- Guides the nut and rod of a gate actuator, and shelters two magnetic end switches above them.
- Datum: rear end of the tube and the rod's axis; (across, up) in mm.
- Nut: 44.7 mm across, 50 long, with a 4 mm locknut ahead. Its rear face travels from 5.9 to 395.9.
- Anti-turn key on the nut: 14.6 wide, top at 29.4. It brings 7.7 N m.
- A rod bush enters the front end by 14.5.
- A bearing carrier seats on the rear end, and its 45.2 mm spigot enters the bore by 5.9. The housing's collar goes over the outside for 16 at the rear, the front cap for 20 at the front.
- Switches: carriers on M8 screws at (±9, 41.5), reeds at (±3.5, 34.5), tripped by a magnet in the key's top. Each has a flat lead, 1 x 2, that must run back to the rear and roll as its switch is set.
- Screws: rear 3.9 mm at (±13.2, 22.4), front 3.9 mm at (±11.3, 28.5), sides M5 at 7 from the rear end, height 28.
- No thrust. Outdoors.
- Quantity: 20,000 a year.

Everything here but the two side holes runs lengthwise, so one extruded section does the rest; those holes are drilled and tapped M5 afterwards. Aluminium also lets the magnet's field through; a steel tube would shield the switches. Anodising protects it outdoors.

The round bore is 45.4 mm, which leaves the nut 0.35 mm all round. Above it a 15 mm lane takes the key: 7.7 N m at about 25 mm presses on its side with 300 N. A 1.6 mm web closes the lane and parts it from the switch channel.

In that channel, two shelves form a 3 mm high duct for each lead, away from the turning screws, with a rib between them.

The ports for the end screws are 3.1 mm, open by a slit, so that the die needs no separate core for each. Walls are 2.3 mm round the bore and 1.8 mm round the channel.

Nut, locknut and bush need 395.9 + 54 + 14.5 = 464.4 mm; the tube is 466 mm long. Its rear end is faced square as a seat.

The model, in CadQuery:

```python
"""Outer tube."""

import math
import cadquery as cq

BOLT_X = 167
BOLT_Z = 28
BOLT_D = 5
BOLT_THREAD_L = 13
TUBE_R, TUBE_W, TUBE_TOP, TUBE_CORNER, TUBE_BLEND = 25, 35, 52, 3.5, 7
TUBE_X, TUBE_END = 160, 626
TUBE_WALL, CHANNEL_WALL = 2.3, 1.8
PORT_Y, PORT_Z = 11.3, 28.5
PORT_D, PORT_SLIT, KEY_LANE = 3.1, 1.9, 15  # screw ports, and the lane between them
TIE_Y = 13.2
TIE_Z = 22.4
CHANNEL_Z, WEB_T = 31.6, 1.6  # the web that keeps the reed leads out of that lane
DUCT_H, SHELF_Y, SHELF_T = 3, 6.6, 1.2  # each lead has a flat duct under a shelf, with a rib between the two
ADJUSTER_Y, ADJUSTER_Z = 9, 41.5
TUBE_BORE = 2 * (TUBE_R - TUBE_WALL)
TUBE_L = TUBE_END - TUBE_X

# the outer tube's keyhole outline
tube = (
    cq.Workplane("XY")
    .circle(TUBE_R)
    .extrude(TUBE_L)
    .union(cq.Workplane("XY").box(TUBE_W, TUBE_TOP, TUBE_L, centered=(True, False, False)))
)
tube = tube.edges("|Z and >Y").fillet(TUBE_CORNER)
tube = tube.edges("|Z").filter(lambda e: 5 < e.Center().y < TUBE_R).fillet(TUBE_BLEND)

# the round bore for nut and bush, the guide key's lane and the screw ports
bore = (
    cq.Workplane("XY")
    .circle(TUBE_BORE / 2)
    .extrude(TUBE_L)
    .union(cq.Workplane("XY").box(KEY_LANE, CHANNEL_Z - WEB_T, TUBE_L, centered=(True, False, False)))
)
bore = bore.edges("|Z").filter(lambda e: e.Center().y > TUBE_R / 2).fillet(0.4)
for side in (-1, 1):
    for y, z, toward in (
        (PORT_Y, PORT_Z, (KEY_LANE / 4, PORT_Z - 1)),
        (TIE_Y, TIE_Z, (0.75 * TIE_Y, 0.75 * TIE_Z)),
    ):
        dy, dz = side * (y - toward[0]), z - toward[1]
        slit = (
            cq.Workplane("XY")
            .center(side * (y + toward[0]) / 2, (z + toward[1]) / 2)
            .slot2D(math.hypot(dy, dz) + PORT_SLIT, PORT_SLIT, math.degrees(math.atan2(dz, dy)))
            .extrude(TUBE_L)
        )
        port = cq.Workplane("XY").center(side * y, z).circle(PORT_D / 2).extrude(TUBE_L)
        bore = bore.union(slit).union(port)

# the switches' channel, over the two lead ducts
channel = (
    cq.Workplane("XY", origin=(0, CHANNEL_Z, 0))
    .box(
        TUBE_W - 2 * CHANNEL_WALL,
        TUBE_TOP - CHANNEL_WALL - CHANNEL_Z,
        TUBE_L,
        centered=(True, False, False),
    )
    .edges("|Z and >Y")
    .fillet(TUBE_CORNER - CHANNEL_WALL)
)
rib = cq.Workplane("XY").center(0, CHANNEL_Z).slot2D(2 * DUCT_H, SHELF_T, 90).extrude(TUBE_L)
shelves = (
    cq.Workplane("XY")
    .pushPoints([(side * TUBE_W / 2, CHANNEL_Z + DUCT_H + SHELF_T / 2) for side in (-1, 1)])
    .slot2D(TUBE_W - 2 * SHELF_Y, SHELF_T)
    .extrude(TUBE_L)
)
channel = channel.cut(rib).cut(shelves)
channel = (
    channel.edges("|Z")
    .filter(
        lambda e: e.Center().y < CHANNEL_Z + 0.1
        or (e.Center().y < ADJUSTER_Z and abs(e.Center().x) > ADJUSTER_Y)
    )
    .fillet(0.4)
)

tube = tube.cut(bore).cut(channel)
for side in (-1, 1):
    tube = tube.cut(
        cq.Workplane("YZ", origin=(side * TUBE_W / 2, BOLT_Z, BOLT_X - TUBE_X))
        .circle(BOLT_D / 2)
        .extrude(BOLT_THREAD_L, both=True)
    )

result = tube
```
